- The flat face of a round patio table, on which cups and trays stand.
- Datum: the table's axis and the upper face of the surrounding rim, whose opening is 750 mm.
- It rests on a 6 mm wide bead of adhesive whose top lies 2.7 mm below the datum. The bead follows two circles, 730 and 258 mm in mean diameter, and eight spokes between them.
- It must lie below the datum, and rain must run off between its edge and the rim.
- Load: 196 N in the middle, with no more than 5 mm of sag.
- Mass: at most 5.5 kg.
- Outdoors all year; the face shows no fasteners or marks.
- 10,000 a year, at low material cost.

The worst span is the middle, 252 mm across inside the bead. In 1.2 mm steel, 196 N there gives 1.9 mm of sag if the sheet is held flat at the bead and 4.7 mm if it can tilt, so the limit holds either way. At 1.0 mm the second figure passes 8 mm. A 1.5 mm sheet would also do, but adds a kilogram to the 4.1 kg.

The disc is 747 mm across, which leaves 1.5 mm all round for rain, and its face sits 1.5 mm below the rim. It is blanked flat from galvanised coil, so zinc backs up the paint. Both faces and the cut edge are then powder coated before bonding, with no weld to burn the coat or mark the face.

The part in CadQuery (millimetres):

```python
"""Panel, on the table's axis. z = 0 is its underside, 2.7 mm below the upper face of the rim; +z is up."""

import cadquery as cq

TOP_D = 800
RIM_W = 25
PANEL_T = 1.2
PANEL_GAP = 1.5  # all round and open: rain leaves the top here
OPENING_D = TOP_D - 2 * RIM_W
PANEL_D = OPENING_D - 2 * PANEL_GAP

panel = cq.Workplane("XY").circle(PANEL_D / 2).extrude(PANEL_T)

result = panel
```
